- Ties the free front end of a packet infeed to the machine it feeds, one on each side.
- Datum: the infeed side plate's front edge; distances run toward the machine.
- Infeed: 3 mm steel side plate, to which the tie is fixed for good.
- Machine: 3 mm steel side plate in the same plane, starting 84 mm away, with two M8 rivet nuts at 114 and 149 mm, level with each other.
- The joint must come apart when the machine is moved to another site.
- Worst load: a person leaning on the infeed's end, 1 kN down on one tie.
- Dry hall.
- 200 a year.

Both side plates lie in one plane, so a flat strip across the gap is enough. It is welded to the infeed, with about 30 mm of overlap, and screwed to the machine, so two screws a side part the frames for transport.

The strip works as a short cantilever on edge. 1 kN at the infeed's edge, 114 mm from the first screw, gives 114 N·m. I choose 36 mm of height and 4.76 mm of S235. At the first screw's 9 mm hole that leads to about 113 MPa, half the yield strength. In 3 mm sheet it would be about 180 MPa, too close for people who lean hard.

The length is 193 mm, 14 mm past the last screw. It is laser cut with 5 mm corners and tumbled, since it sits on the outside, where people brush past, then welded on and powder coated with the infeed.

The model, in CadQuery:

```python
"""Tie plate. x runs toward the machine from the welded end, which lies 30 mm behind the infeed's front edge; TIE_FROM and TIE_BOLTS are places along the whole packing line."""

import cadquery as cq

GUSSET_T = 4.76
TIE_FROM = -1322
TIE_W = 36
TIE_BOLTS = (-1178, -1143)
CLEAR = {3: 3.4, 4: 4.5, 5: 5.5, 6: 6.6, 8: 9, 10: 11, 12: 13.5, 16: 17.5, 20: 22}

length = TIE_BOLTS[1] - TIE_FROM + 14
thickness = GUSSET_T
cut_outs = [(y - TIE_FROM, 0) for y in TIE_BOLTS]

result = (
    cq.Workplane("XY")
    .box(length, TIE_W, thickness, centered=(False, True, False))
    .edges("|Z")
    .fillet(5)
    .cut(cq.Workplane("XY").pushPoints(cut_outs).circle(CLEAR[8] / 2).extrude(thickness))
)
```
